A laboratory lift stops going down when a limit switch on its carriage meets an adjustable stop inside a fixed upright tube. Design that stop. Radii are from the tube's axis.

- Tube: 134 mm outside, 128 mm bore. A vertical slot in its front is 8.4 mm wide and 115.1 mm long, with 2.5 mm corner radii.
- The stop must slide 100 mm along the slot without turning.
- A hand knob outside bears on the tube. Its M6 thread points at the axis, reaches in to radius 49.9 mm and is tightened with about 0.5 N m.
- The switch plunger, 3 mm square, comes down centred on the slot, between radius 49.7 and 52.7 mm.
- The carriage's flat front passes 48 mm from the axis.
- 1,000 a year.

The knob and this block pinch the tube's wall between them. At 0.5 N m, with friction under the knob as well as in the thread, it pulls with roughly 250 N, ample against a small switch.

The outer face follows the 64 mm bore radius over a 30 mm width, so the clamp does not dent the tube. An 8 mm key rides in the slot with 0.4 mm of play and stops the block from turning. It ends about 0.5 mm short of the tube's outer face, so that the knob bears on the tube and not on the key. The back is flat at 49.5 mm: it covers the whole plunger and clears the carriage by 1.5 mm.

All of this is one outline, so I laser-cut it from 12 mm 6061 plate and tap one M6 hole across. At that height, the key's corners meet the slot's rounded ends after 100 mm of travel.

The model, in build123d:

```python
"""Stop dog."""

from build123d import *

INNER_R = 67
INNER_WALL = 3
STOP_SLOT = 8.4
DOG_T = 12
DOG_REACH = 49.5


def radial(angle, r, z):
    """A place at radius r whose z axis points outward."""
    return Rot(0, 0, angle) * Pos(r, 0, z) * Rot(0, 90, 0)


def dog_plan():
    with BuildSketch() as plan:
        Circle(INNER_R - INNER_WALL)
        with Locations((0, -DOG_REACH - 10)):
            Rectangle(30, 20, mode=Mode.INTERSECT)
        with Locations((0, INNER_WALL - INNER_R)):
            Rectangle(STOP_SLOT - 0.4, 2 * INNER_WALL - 1.2)  # key that rides in the slot
    return plan.sketch


with BuildPart() as dog:
    extrude(dog_plan(), DOG_T)
    with Locations(radial(270, INNER_R, DOG_T / 2)):
        Hole(3, 20)

result = dog.part
```
